The robot's base has a plastic skirt whose flanks need holding up at four points. Please design the piece that stands between the steel chassis plate and the skirt's inward lip.

Take the plate's top as z = 0; the lip's underside is at z = 107.1. The plate is 8 mm thick and has a 4.5 mm hole on the support's axis, for an M4 × 16 screw from below. The lip is 3 mm thick with a matching hole, for an M4 × 10 screw from above. The plate's outer edge runs 5 mm from that axis, and nothing may stick out past it. The load is only the covers' own weight, under 2 kg, and the odd knock. Four go in each robot, so 800 a year.

With screws coming in from both ends and hardly any load, a plain round bar is enough. I saw 8 mm 6061 bar to 107.1 mm and tap both ends M4.

The diameter sits between two limits. The plate's edge is 5 mm from the axis, so an 8 mm bar stays 1 mm inside it. Around the M4 thread the bar still has 2 mm of wall. The threads are 9 mm deep: the lower screw enters 8 mm after passing the plate, the upper one 7 mm after the lip, and neither bottoms. Both ends are alike, so the post can't be fitted upside down.

The part in build123d (millimetres):

```python
"""Skirt post."""

from build123d import *

POST_D = 8
POST_L = 107.1
UNDER = Plane.XY.rotated((0, 180, 0))
ON, BELOW = (Align.CENTER, Align.CENTER, Align.MIN), (Align.CENTER, Align.CENTER, Align.MAX)
METRIC = {2: (0.4, 1.6, 2.4, 4.4), 2.5: (0.45, 2.05, 2.9, 5.2), 3: (0.5, 2.5, 3.4, 6.2), 4: (0.7, 3.3, 4.5, 7.5), 5: (0.8, 4.2, 5.5, 9.5), 6: (1, 5, 6.6, 11), 8: (1.25, 6.8, 9, 14), 10: (1.5, 8.5, 11, 18)}


def holes(plane, spots, d, depth=400):
    """Holes down from the plane."""
    with Locations([plane * Pos(*spot) for spot in spots]):
        Cylinder(d / 2, depth, align=BELOW, mode=Mode.SUBTRACT)


def tapped(plane, spots, size, depth=None):
    """Threads; a blind one is drilled three pitches deeper."""
    holes(plane, spots, size, depth or 400)
    if depth:
        holes(plane, spots, METRIC[size][1], depth + 3 * METRIC[size][0])


with BuildPart() as post:
    Cylinder(POST_D / 2, POST_L, align=ON)
    for end in (UNDER, Plane.XY.offset(POST_L)):
        tapped(end, [(0, 0)], 4, 9)

result = post.part
```
